The sheet cover over a petrol engine is bolted to a fan housing at its rear, but its front end hangs free. I need a post to hold that end up. Through the cover it also steadies the top of the housing, which can push about 200 N fore and aft on rough ground.

The post stands on a 4.8 mm deck, right over a 30 mm wide cross tube. On top it meets the underside of a 30 mm wide steel bar, 473.5 mm above the deck; both ends are welded. Measured from the cross tube's centreline there is room from 17 mm behind to 60 mm ahead, and 60 mm across. Coated with the frame; 300 a year.

Stiffness matters more than weight here, and the room behind is tight, so I use 30 mm square S235 tube with a 2 mm wall. It is as wide as the tube below and the bar above, so the load passes straight through, and it leaves 2 mm to the limit at the rear.

Taken as a post fixed at the foot, 200 N at 473.5 mm is 95 N·m. That gives 51 MPa on a section modulus of 1,865 mm³, and the top moves about 1.2 mm. A flat bar would be much softer in one direction.

It is sawn square to 473.5 mm. Since both ends are welded shut, one wall has a 4 mm vent hole, 30 mm above the foot, for the gas from welding and coating.

The part in CadQuery (millimetres):

```python
"""Cover post. Carries the engine cover's free end, and through the cover steadies the top of the fan housing"""

import cadquery as cq

SHEET = 3.04
PLATE = 4.76
SLAB = 12.7
TUBE_WALL, TUBE_CORNER = 2, 3
BED, BED_Z = 30, 410
BED_TOP = BED_Z + BED / 2
BASE = 30
BASE_TOP = BED_TOP + BASE
DECK_TOP = BASE_TOP + PLATE
COVER_TOP = 949
COVER_BAR_Z = COVER_TOP - SHEET - SLAB

length = COVER_BAR_Z - DECK_TOP
inside = BASE - 2 * TUBE_WALL

bore = (
    cq.Workplane("XY")
    .box(inside, inside, length, centered=(True, True, False))
    .edges("|Z")
    .fillet(TUBE_CORNER - TUBE_WALL)
)
vent = cq.Workplane("YZ", origin=(0, 0, BASE)).circle(4 / 2).extrude(BASE)  # the small holes vent closed tubes

result = (
    cq.Workplane("XY")
    .box(BASE, BASE, length, centered=(True, True, False))
    .edges("|Z")
    .fillet(TUBE_CORNER)
    .cut(bore)
    .cut(vent)
)
```
